A slicing disc in a kitchen machine turns at up to 600 rpm in a fixed deck, and this part centres it. Measure from the deck's top face, on the axis. The disc's sleeve is 28.2 mm across at the top and 28.0 at its end, 6 mm below the deck. The hub's underside turns 3 mm above the deck, and may sink onto this part under a 50 N push. A shield on the hub surrounds that space at radius 18.2. The deck's bore is 31.2 mm at the top and 31.0 mm at 7 mm down, where it steps out to 32. A notch 2.2 mm wide and deep is cut in the bore's upper edge. The part gets wet, is washed at 70 °C and must neither turn nor lift out. Yearly need: 30,000.

Acetal runs well against plastic when wet, and it is springy enough to snap in. The bore is 28.6 mm at the top, which leaves 0.2 mm a side round the sleeve, and it narrows slightly downward as draft.

The head is 35 mm across, inside the hub's shield, and stands 2.8 mm above the deck. The hub therefore clears it by 0.2 mm and rests on it only when pushed down. The shank goes 9 mm into the deck. A barb 0.3 mm proud catches under the step; squeezing it through the 31 mm bore takes 0.3 / 15.5, or about 2 % strain. A 2 mm key in the notch stops it turning.

It is injection moulded. Two slides form the shank, since the barb would lock in a straight pull.

The part in FreeCAD (millimetres):

```python
"""Bush. It snaps under the step in the deck's bore, and a key keeps it from turning."""

import FreeCAD as App
import Part
from FreeCAD import Vector

PLAY = 0.2
DECK_Z = 36
BORE_R = 15.5
BORE_Z = 29
PLATE_Z = 39
SLEEVE_R = 14.1
BUSH_HEAD_R, BUSH_TOP, BUSH_Z, BARB, BUSH_KEY = 17.5, PLATE_Z - PLAY, 27, 0.3, 2

bore, top, step, foot = SLEEVE_R + PLAY, BUSH_TOP - DECK_Z, BORE_Z - DECK_Z, BUSH_Z - DECK_Z
key = Part.makeBox(BUSH_KEY, BUSH_KEY, BUSH_KEY, Vector(-BUSH_KEY / 2, BORE_R - BUSH_KEY / 2, -BUSH_KEY))
profile = [(bore, top), (BUSH_HEAD_R, top), (BUSH_HEAD_R, 0), (BORE_R + 0.1, 0), (BORE_R, step - 0.1),
           (BORE_R + BARB, step - 0.1), (BORE_R + BARB, step - 0.5), (BORE_R - PLAY, foot), (bore - 0.15, foot)]
wire = Part.makePolygon([Vector(r, 0, z) for r, z in profile + profile[:1]])
bush = Part.Face(wire).revolve(Vector(0, 0, 0), Vector(0, 0, 1), 360)
rims = [e for e in bush.Edges if all(abs(v.Z - top) < 1e-6 for v in e.Vertexes)]
bush = bush.makeFillet(0.3, rims).fuse(key).removeSplitter()

result = bush
Part.show(result)
```
